We need the upright for the front corners of a white 1:12 dollhouse bookcase. There are two per case, left and right, so 10,000 a year.

Heights are from the floor, on which the post stands. A flat top rests on it at 189.6 mm. Two horizontal boards, 3 mm thick with square ends, have their mid-planes at 10.5 and 188.1 mm. Their ends reach 1 mm past the post's inner face, and the post must locate them. A 3 mm side panel is glued to the post's rear face from 9 mm up to the top, with its inner surface flush with the post's. The boards' front edges lie 5 mm ahead of that joint and should finish flush with the post.

The top reaches 8 mm outward from the inner face; stay under it. The worst load is about 6 N straight down. The post is seen close up under white paint, in heated rooms.

The boards fix the depth at 5 mm, and a square section lets the post be cut from ordinary planed strip. It is maple, which is fine-grained enough for crisp edges under paint, with the grain along its 189.6 mm length.

Two housings, 1 mm deep and 3.2 mm high, take the 3 mm boards with 0.2 mm for glue and sheet tolerance. The upper one runs out at the head, which leaves it 3.1 mm high. Both are routed right across the strip, so no round corner is left to foul the boards' square ends. This also lets the same post, turned round, serve on the other side.

The two outer edges are eased to 0.5 mm to hold paint. The inner edges stay square, because a rounded one would leave a crevice beside the flush side panel.

Strength is ample: 6 N on the 4 × 5 mm left at a housing is 0.3 MPa.

The model, in CadQuery:

```python
"""Front post. Stands on its foot, inner face toward +x; turned round, it serves on the right."""

import cadquery as cq

POST = 5          # square strip
FOOT = 9          # room under the bottom board
BOARD = 3         # sheet of the shelves, case boards and side panels
SHELVES = 5
PITCH = 29.6      # from board to board
EASE_R = 0.5      # planed or sanded edges
HOUSING = 1       # depth of the housings, grooves and rebates
PLAY = 0.2        # across a housing, for glue and the sheet's thickness
CASE_H = (SHELVES + 1) * PITCH + BOARD
POST_H = FOOT + CASE_H
GROOVE = BOARD + PLAY
LEVELS = [FOOT + BOARD / 2 + i * PITCH for i in range(SHELVES + 2)]
END_LEVELS = [LEVELS[0], LEVELS[-1]]

# The inner face stays flat to its edges, so that it runs flush into the side panel
post = (
    cq.Workplane("XY")
    .rect(POST, POST)
    .extrude(POST_H)
    .edges("|Z and <X")
    .fillet(EASE_R)
)

# Housings for the bottom and ceiling boards, which key the post to the case
housings = (
    cq.Workplane("YZ", origin=(POST / 2, 0, 0))
    .pushPoints([(0, z) for z in END_LEVELS])
    .rect(POST, GROOVE)
    .extrude(-HOUSING)
)

result = post.cut(housings)
```
